- Carries the left side of a 155 N drone on landing; hangs under the left rotor boom.
- Datum: centre of the seat in the boom fairing's underside; x outboard, y aft, z up.
- Seat: pocket 76.6 mm long with ends leaning 12°. The fairing's underside, to be continued flush, is 9 mm below.
- M3 inserts at x ±15, y ±32.
- The boom's 25 mm tube runs along y at x 0, with its axis at z +9, so it dips below the seat.
- Skid joint: x -16, y -48, z -226.
- A carbon flat, 5 mm across and 20 mm along the flight, runs up from the skid past the tube, 26 mm into the fairing.
- Worst load: 78 N sideways at the ground, 11 mm below the skid joint.
- 60 a year, in the airstream.

Sideways, 78 N on about 0.24 m makes 19 N m. A nylon blade could bear that stress but would bend 50 mm or more. The carbon flat does the work, at about 225 MPa, and this piece is its fairing and its root.

I sinter it in PA12, which gives the raked 5.3 x 20.3 mm slot from end to end. The blade has rounded edges and is 7.5 x 28 mm at the skid, where 1.1 mm of wall is left beside the flat. It grows to 12 x 36 mm at the top.

The blade stands 16 mm inboard of the boom's centre, so the flat passes the tube with 1 mm to spare. The root spans the full pocket and continues the fairing's skin. A groove along its top clears the tube. Four sunk screws hold it, with 2 mm of nylon under their heads.

CAD program (CadQuery, mm):

```python
"""Left leg.

x runs outboard from the boom's centre, y aft from the aircraft's centre of gravity, z up from the ground.
The brief's datum, the centre of the seat, lies here at (0, -93, 237).
"""

import math
import cadquery as cq

BOND = 0.3  # on the diameter of a bonded seat
CLEARANCE = {2: 2.4, 3: 3.4, 4: 4.5, 5: 5.5}
BOOM_X = 492
BOOM_Z = 246
BOOM_FULL = (3, 2.2)  # exponents of the section above and below its widest line
PYLON = [(-210, 21, 229, 263, 246), (-160, 21, 229, 265, 246), (-120, 22, 228, 273, 246), (-80, 22, 228, 283, 246),
         (-30, 22, 228, 290, 246), (30, 22, 228, 292, 246), (100, 22, 228, 291, 246), (140, 22, 228, 284, 246),
         (180, 21, 229, 269, 246), (210, 21, 229, 263, 246)]
BOOM_TUBE = (25, 23, 880)
LEG_X, LEG_Y, LEG_SEAT_Z, LEG_SCREWS, LEG_TOP, LEG_END, RAKE = 476, -93, 237, (30, 64), (12, 36), (7.5, 28), 12
FOOT = (14, 110, 11)
FOOT_SOCKET = 7
LEG_ROD = (5, 20, 264)


def oval(y, half, bottom, top, mid, full=BOOM_FULL):
    """A body's section at y."""
    points = []
    for k in range(13):
        across, up = math.sin(math.pi * k / 12), -math.cos(math.pi * k / 12)
        n = full[up < 0]
        r = (abs(across) ** n + abs(up) ** n) ** (-1 / n)
        points.append(cq.Vector(half * r * across, y, mid + r * up * (top - mid if up > 0 else mid - bottom)))
    way = cq.Vector(half * math.pi / 12, 0, 0)
    left = cq.Edge.makeSpline(points, tangents=[way, -way], parameters=list(range(13)), scale=False)
    right = cq.Edge.makeSpline([cq.Vector(-p.x, y, p.z) for p in points[::-1]], tangents=[-way, way],
                               parameters=list(range(13)), scale=False)
    return cq.Wire.assembleEdges([left, right])


def fairing(rows):
    """A length of a boom."""
    return cq.Workplane(obj=cq.Solid.makeLoft([oval(*row) for row in rows]))


def root_space():
    """What a leg's root takes out of the skin above it. Its ends lean with the blade, along which it slides in."""
    y, z = LEG_Y, LEG_SEAT_Z
    half, lean = LEG_SCREWS[1] / 2 + 6, -30 * math.tan(math.radians(RAKE))
    return (
        cq.Workplane("YZ")
        .polyline([(y - half, z), (y - half + lean, z - 30), (y + half + lean, z - 30), (y + half, z)])
        .close()
        .extrude(40, both=True)
    )


# Where the leg, which rakes forward, meets its foot
height = LEG_SEAT_Z - FOOT[2]
shift = height * math.tan(math.radians(RAKE))
LEG_FOOT = (LEG_X - BOOM_X, LEG_Y - shift, FOOT[2])

# A blade on a root that is cut from the skin above it
root = root_space().intersect(fairing(PYLON))
blade = (
    cq.Workplane("XY", origin=LEG_FOOT)
    .slot2D(LEG_END[1], LEG_END[0], 90)
    .workplane(offset=height)
    .center(0, shift)
    .slot2D(LEG_TOP[1], LEG_TOP[0], 90)
    .loft()
)

# Screw holes, with room for the heads from below
seat = cq.Workplane("XY", origin=(0, LEG_Y, LEG_SEAT_Z))
screws = seat.workplane(offset=-3).rarray(*LEG_SCREWS, 2, 2).circle(CLEARANCE[3] / 2).extrude(4)
heads = seat.workplane(offset=-15).rarray(*LEG_SCREWS, 2, 2).circle(6.4 / 2).extrude(13)

# The rod's slot runs up the blade from the foot's socket
rod = (
    cq.Workplane("XY")
    .box(LEG_ROD[0] + BOND, LEG_ROD[1] + BOND, LEG_ROD[2], centered=(True, True, False))
    .translate((0, 0, -FOOT_SOCKET))
    .rotate((0, 0, 0), (1, 0, 0), -RAKE)
    .translate(LEG_FOOT)
)
tube = cq.Workplane("XZ", origin=(0, LEG_Y, BOOM_Z)).circle((BOOM_TUBE[0] + BOND) / 2).extrude(50, both=True)

result = root.union(blade).cut(screws).cut(heads).cut(rod).cut(tube)
```
